Needed 400 times a year, this part carries the belt pulley of a linear axis at the end of its beam. With the pulley's axis and the front face as datums, the beam's end is 44 mm to the right and its underside 54 mm below; the beam is 58 mm deep, flush in front, with M6 nuts in 6 mm T-slots 14 and 44 mm behind the front. The shaft comes in from the rear with two bearings of 42 mm outside diameter in a 52 mm stack, between a cover (four M5 on an 80 mm circle) and a motor flange (four M4 on 51 mm), both with 42 mm spigots up to 3 mm long. An endless belt, 16 mm wide and 36.8 mm high over both runs, goes in before the shaft, must open round a 42 mm bearing, and later pulls towards the beam with 1,542 N.

The bearings must line up and the belt's pull must reach the beam. At this volume a block of 6061-T6 is milled, which needs no casting tool.

The body is 58 mm deep, so the 52 mm stack leaves 3 mm at each end for the spigots. Both bearings share one 42 H7 through bore. From the beam's side a 24 mm wide room goes 66 mm deep and 56 mm high. Its 8.5 mm corner radii leave 53.4 mm at the edges of the 16 mm belt. Less two belt thicknesses of 2.7 mm that is 48 mm, enough for the bearing. The 17 mm side walls take the cover's threads, drilled 14.5 mm deep.

A foot 16 mm thick reaches under the beam, with four M6 screws and two spring pins that line it up in a slot. A 4 mm ledge meets the beam's end. The pull acts 52 mm above it: 80 N m. At the first screws, with 36 mm of width left, that is at most 80,000 / (36 x 16² / 6) = 52 MPa.

The model, in build123d:

```python
"""Drive housing."""

from math import cos, radians, sin
from build123d import *

PITCH = {2.5: 0.45, 3: 0.5, 4: 0.7, 5: 0.8, 6: 1, 12: 1, 14: 1}
CLEAR = {2.5: 2.9, 3: 3.4, 4: 4.5, 5: 5.5, 6: 6.6}
LEAD = 0.5  # lead-in of bores and spigots
EDGE = 0.6  # broken edges of the blocks
BEAM_D = 58
BEAM_X, BEAM_Z = 4, 16
MID_Y = BEAM_D / 2
GRID = 30
SOLE_SLOTS = (MID_Y - GRID / 2, MID_Y + GRID / 2)  # slots of the beam's underside
PULLEY_X = -40
PULLEY_Z = 70
HOUSING_R = 35
HOUSING_FACE = -PULLEY_X
FOOT_END, FOOT_TOP = 117, BEAM_Z - PULLEY_Z
LEDGE_X, LEDGE_TOP = HOUSING_FACE + BEAM_X, FOOT_TOP + 4  # the beam's end stops on this ledge, which takes the belt's pull
CORNER_TOP, CORNER_FOOT = -33, 31
WINDOW_W, WINDOW_H, WINDOW_R = 24, 64, 5.5
WINDOW_DEPTH = 20
LOOP_H, LOOP_R, LOOP_DEPTH = 56, 8.5, 66  # room in which the belt's loop opens wide enough to let the front bearing through
BOLT_CIRCLE = 80
DIAGONALS = [(cos(radians(a)), sin(radians(a))) for a in (45, 135, 225, 315)]
CORNERS = [(x * BOLT_CIRCLE / 2, z * BOLT_CIRCLE / 2) for x, z in DIAGONALS]
COVER_THREAD, COVER_DRILLED = 12, 14.5
FLANGE_CIRCLE, FLANGE_THREAD, FLANGE_DRILLED = 51, 8.5, 11
FLANGE_SCREWS = [(x * FLANGE_CIRCLE / 2, z * FLANGE_CIRCLE / 2) for x, z in DIAGONALS]
FOOT_SCREWS = [(x, y) for x in (62, 97) for y in SOLE_SLOTS]
FOOT_BORE, FOOT_SINK = 11, 8.5
FOOT_PINS = [(x, SOLE_SLOTS[1]) for x in (49.5, 110)]  # spring pins that line the foot up by the beam's slot
FOOT_PIN_D = 6
BIG_BEARING = (20, 42, 12)  # 6004, sealed
SHAFT_D, SEAT_D = BIG_BEARING[:2]
FRONT = (0, -1, 0)
BACK = (0, 1, 0)
LEFT = (-1, 0, 0)
RIGHT = (1, 0, 0)
DOWN = (0, 0, -1)
HANGING = (Align.CENTER, Align.CENTER, Align.MAX)


def facing(way, point):
    """A place at the point whose Z looks the given way, and whose X is the product's where it can be."""
    return Plane(point, x_dir=BACK if way[0] else RIGHT, z_dir=way).location


def on_face(way, points):
    return Locations(*[facing(way, p) for p in points])


def profile(corners, plane=Plane.XY):
    """A sketch through corners (u, v) or (u, v, radius)."""
    with BuildSketch(plane) as sketch:
        with BuildLine():
            Polyline([c[:2] for c in corners], close=True)
        make_face()
        for radius in {c[2] for c in corners if len(c) > 2}:
            spots = [Vector(c[:2]) for c in corners if c[2:] == (radius,)]
            fillet([v for v in sketch.vertices() if any((Vector(v) - s).length < 1e-6 for s in spots)], radius)
    return sketch.sketch


def oblong(u0, u1, v0, v1, cut=0):
    """Corners of a rectangle, chamfered by cut."""
    if not cut:
        return [(u0, v0), (u1, v0), (u1, v1), (u0, v1)]
    return [(u0 + cut, v0), (u1 - cut, v0), (u1, v0 + cut), (u1, v1 - cut), (u1 - cut, v1), (u0 + cut, v1), (u0, v1 - cut), (u0, v0 + cut)]


def bore(d, depth, lead=0):
    Cylinder(d / 2, depth, align=HANGING, mode=Mode.SUBTRACT)
    if lead:
        Cone(d / 2, d / 2 + lead, lead, align=HANGING, mode=Mode.SUBTRACT)


def tapped(m, thread, drilled=0):
    bore(m, thread)
    if drilled:
        bore(m - PITCH[m], drilled)


HOUSING_OUTLINE = [
    (HOUSING_FACE, HOUSING_R - EDGE), (HOUSING_FACE - EDGE, HOUSING_R), (EDGE - HOUSING_R, HOUSING_R), (-HOUSING_R, HOUSING_R - EDGE),
    (-HOUSING_R, CORNER_TOP), (CORNER_FOOT, -PULLEY_Z), (FOOT_END - EDGE, -PULLEY_Z), (FOOT_END, EDGE - PULLEY_Z), (FOOT_END, FOOT_TOP)]
LEDGE = [(LEDGE_X, FOOT_TOP), (LEDGE_X, LEDGE_TOP), (HOUSING_FACE, LEDGE_TOP)]
WINDOW, LOOP_ROOM = ([(*c, radius) for c in oblong(MID_Y - WINDOW_W / 2, MID_Y + WINDOW_W / 2, -height / 2, height / 2)]
                     for height, radius in ((WINDOW_H, WINDOW_R), (LOOP_H, LOOP_R)))

with BuildPart() as housing:
    extrude(profile(HOUSING_OUTLINE + LEDGE, Plane.XZ), BEAM_D, dir=BACK)
    for way, y in ((FRONT, 0), (BACK, BEAM_D)):
        with on_face(way, [(0, y, 0)]):
            bore(SEAT_D, MID_Y, LEAD)  # both 6004 seats in one bore
    extrude(profile(WINDOW, Plane.YZ.offset(HOUSING_FACE)), WINDOW_DEPTH, dir=LEFT, mode=Mode.SUBTRACT)
    extrude(profile(LOOP_ROOM, Plane.YZ.offset(HOUSING_FACE)), LOOP_DEPTH, dir=LEFT, mode=Mode.SUBTRACT)
    with on_face(FRONT, [(x, 0, z) for x, z in CORNERS]):
        tapped(5, COVER_THREAD, COVER_DRILLED)
    with on_face(BACK, [(x, BEAM_D, z) for x, z in FLANGE_SCREWS]):
        tapped(4, FLANGE_THREAD, FLANGE_DRILLED)
    with on_face(DOWN, [(x, y, -PULLEY_Z) for x, y in FOOT_SCREWS]):
        bore(CLEAR[6], BEAM_Z)
        bore(FOOT_BORE, FOOT_SINK)
    with on_face(DOWN, [(x, y, -PULLEY_Z) for x, y in FOOT_PINS]):
        bore(FOOT_PIN_D, BEAM_Z, LEAD)

result = housing.part
```
